Under a pedalboard, elastic loops hold a power supply up against the deck. This part anchors one end of a loop; four go on each board, so 40,000 a year.

It hangs from the flat underside of a 2 mm aluminium flange, 24 mm wide. Let x = 0 be the edge of the supply's bay, with x running away from the supply, and z = 0 the flange's underside. Nothing may reach below x = 0 into the bay. The flange has two 4.4 mm holes at x = 10.5 and 22.5, on a line 8 mm from its free edge, countersunk on top.

The loops are 3 mm cord and pull towards the supply with 40 N each. When no supply is fitted, two loops are stored on one anchor. Supplies are 25 to 35 mm thick, and the cord must leave the anchor above the supply's underside. It must not slip off or be cut. Indoor use, black.

A C bent from one strip does the job: a top leg under the flange, an upright at the bay's edge and a tip pointing away from the supply. The pull then draws the cord against the upright, and the tip stops it from dropping off.

At this volume a progressive die pays. The strip is mild steel S235, 1.9 mm thick and 15 mm wide, which stays inside the flange's edge. The bends have a 2.3 mm inside radius, about 1.2 thicknesses, which this grade takes along the grain.

The overall drop is 24 mm, so the lower cord's centre sits about 18 mm down, above the underside of a 25 mm supply. Two stored cords, 4 mm apart, bend the upright by 40 × 17.4 + 40 × 13.4 = 1,230 N mm: 136 MPa, somewhat more inside the bend, against 235 MPa yield.

The 29 mm top leg has two 4.4 mm rivet holes, the nearer one 4.1 mm clear of the bend. End corners are rounded to 1 mm. Tumbling takes off sharp edges before powder coating.

The part in CadQuery (millimetres):

```python
"""Hook. A C of strip: the top leg lies under z = 0; it and the tip point along +x, away from the supply."""

import cadquery as cq

hook_w, hook_drop, hook_tip = 15, 24, 18
hook_t, hook_corner = 1.9, 1  # 14 gauge strip
hook_r = 2.3  # least bend radius along the grain of this strip
hook_leg, hook_rivet_xs = 29, (10.5, 22.5)  # top leg, from the upright's face towards the supply, x = 0
rivet_hole_d = 4.4  # the standard's 4.2 after coating; the shank swells to fill it

outer_r = hook_r + hook_t
hook = (
    cq.Workplane("XZ")
    .moveTo(hook_leg, 0)
    .lineTo(outer_r, 0)
    .tangentArcPoint((-outer_r, -outer_r))
    .lineTo(0, outer_r - hook_drop)
    .tangentArcPoint((outer_r, -outer_r))
    .lineTo(hook_tip, -hook_drop)
    .lineTo(hook_tip, hook_t - hook_drop)
    .lineTo(outer_r, hook_t - hook_drop)
    .tangentArcPoint((-hook_r, hook_r))
    .lineTo(hook_t, -outer_r)
    .tangentArcPoint((hook_r, hook_r))
    .lineTo(hook_leg, -hook_t)
    .close()
    .extrude(hook_w / 2, both=True)
)
# corners of the two free ends
hook = hook.edges("|Z").filter(lambda e: e.Center().x > outer_r).fillet(hook_corner)
hook = (
    hook.copyWorkplane(cq.Workplane("XY"))
    .pushPoints([(x, 0) for x in hook_rivet_xs])
    .hole(rivet_hole_d, hook_t)
)

result = hook
```
